We need the lid that closes the underside of a waterproof servo and takes heat from its control board.

Measure heights from the seam, x from mid-length. The body above is 40.5 × 20 mm with R2 corners and a flat seam face. Its pocket is eight-sided, 17 mm wide and 36.2 long, but a flat wall cuts it off at x = -15.8. The board lies in the pocket with its underside 0.8 above the seam; only its rim, outside a 15.2 mm wide outline, may be touched. A 16 × 8 × 2 mm heat pad at x = -3.45 has to stand 0.4 above the seam to press on the transistors.

Four M2 screws come from below on 35.5 × 15 mm, with heads Ø3.8 × 1 and O-rings 2 × 0.5. The seam has a 1 mm silicone cord. Nothing may stand more than 5 mm below the seam. The lid must not go on the wrong way round. IP67.

The lid is part of the heat path, so it is aluminium, milled from 6061-T6 and anodised.

The pad sets the floor: 2 mm thick and 0.4 proud puts it 1.6 below the seam. With 0.9 mm of metal under it, the lid is 2.5 mm thick.

Lips, 0.7 high, enter the pocket with 0.02 of play at each side. They end 0.1 short of the board and lie under its bare rim only, so they also keep it in place. At the shaft end they stop at x = -15, short of the flat wall. Turned round, the longer lip would land on that wall, so the lid fits one way only.

The cord lies in a groove 0.76 deep, and metal pads at both ends stop the squeeze at 0.24. The screw heads are sunk 1.02, flush with the underside. A 0.4 mm step under each head squeezes its O-ring by 20%.

The part in CadQuery (millimetres):

```python
"""Bottom cover. Its underside is at z = 0 and the seam at z = 2.5."""

import math
import cadquery as cq

CASE_L, CASE_W, CASE_R = 40.5, 20, 2
BASE_H = 2.5
BASE_CHAMFER = 0.3
# module and count of the teeth
MOTOR_PINION, WHEEL_1 = (0.3, 8), (0.3, 50)
PINION_3, OUTPUT_WHEEL = (0.5, 10), (0.5, 32)
OUT_X = -9.6
CENTRE_X = OUT_X + OUTPUT_WHEEL[0] * (OUTPUT_WHEEL[1] + PINION_3[1]) / 2
MOTOR_X = CENTRE_X + WHEEL_1[0] * (WHEEL_1[1] + MOTOR_PINION[1]) / 2
SEAM_GAP, SEAM_GAP_L = 0.4, 30  # the slot along each side, between the pads
ROOM, ROOM_R, LIP_PLAY = 8.5, 3, 0.02  # half width and corner radius of the eight-sided room
LIP_IN, LIP_OUT, PAD_IN = 7.6, ROOM - LIP_PLAY, 9.7  # half widths; the groove lies between lips and pads
GASKET_DEPTH = 0.76
LIP_H, LIP_FROM = 0.7, 9
KEY_X = -15  # the bottom cover's lip ends here, short of the thick end wall, so the cover seats one way round only
CORNER_X, CORNER_Y = 35.5, 15
CORNERS = [(sx * CORNER_X / 2, sy * CORNER_Y / 2) for sx in (-1, 1) for sy in (-1, 1)]
CASE_CLEAR = 2.1
CASE_SINK_D = 4
CASE_SINK_H = 1.02
RING_GAP = 0.4
RING_SEAT_D = 3.2
FLOOR_T = 0.9
UP = (True, True, False)


def level(z):
    return cq.Workplane("XY", origin=(0, 0, z))


def room(half, z, height):
    """The eight-sided room inside, at a half width, from z upwards."""
    outline = (
        cq.Sketch()
        .rect(MOTOR_X - OUT_X + 2 * half, 2 * half)
        .vertices()
        .chamfer(half * (1 - math.tan(math.radians(22.5))))
        .reset()
        .vertices()
        .fillet(ROOM_R + half - ROOM)
        .reset()
    )
    return level(z).placeSketch(outline).extrude(height)


def case_plate(z, height):
    return level(z).box(CASE_L, CASE_W, height, centered=UP).edges("|Z").fillet(CASE_R)


def gasket_groove():
    z = BASE_H - GASKET_DEPTH
    return room(PAD_IN, z, GASKET_DEPTH).cut(room(LIP_OUT, z, GASKET_DEPTH))


def pads(z):
    """The metal at both ends of a seam, which limits the gasket's squeeze."""
    return (
        case_plate(z, SEAM_GAP)
        .cut(room(PAD_IN, z, SEAM_GAP))
        .cut(level(z).box(SEAM_GAP_L, CASE_W, SEAM_GAP, centered=UP))
    )


def lips(z):
    height = SEAM_GAP + LIP_H
    return (
        room(LIP_OUT, z, height)
        .cut(room(LIP_IN, z, height))
        .cut(level(z).box(2 * LIP_FROM, CASE_W, height, centered=UP))
    )


land = BASE_H - SEAM_GAP
part = (
    case_plate(0, land)
    .faces("<Z")
    .edges()
    .chamfer(BASE_CHAMFER)
    .union(pads(land))
    .union(lips(land))  # they also keep the board in its pocket
    .cut(level(BASE_H).center(KEY_X - CASE_W / 2, 0).box(CASE_W, CASE_W, LIP_H, centered=UP))
    .cut(gasket_groove())
    .cut(room(LIP_IN, FLOOR_T, BASE_H))
)
for diameter, depth in (
    (CASE_SINK_D, CASE_SINK_H),
    (RING_SEAT_D, CASE_SINK_H + RING_GAP),
    (CASE_CLEAR, BASE_H),
):
    part = part.cut(level(0).pushPoints(CORNERS).circle(diameter / 2).extrude(depth))

result = part
```
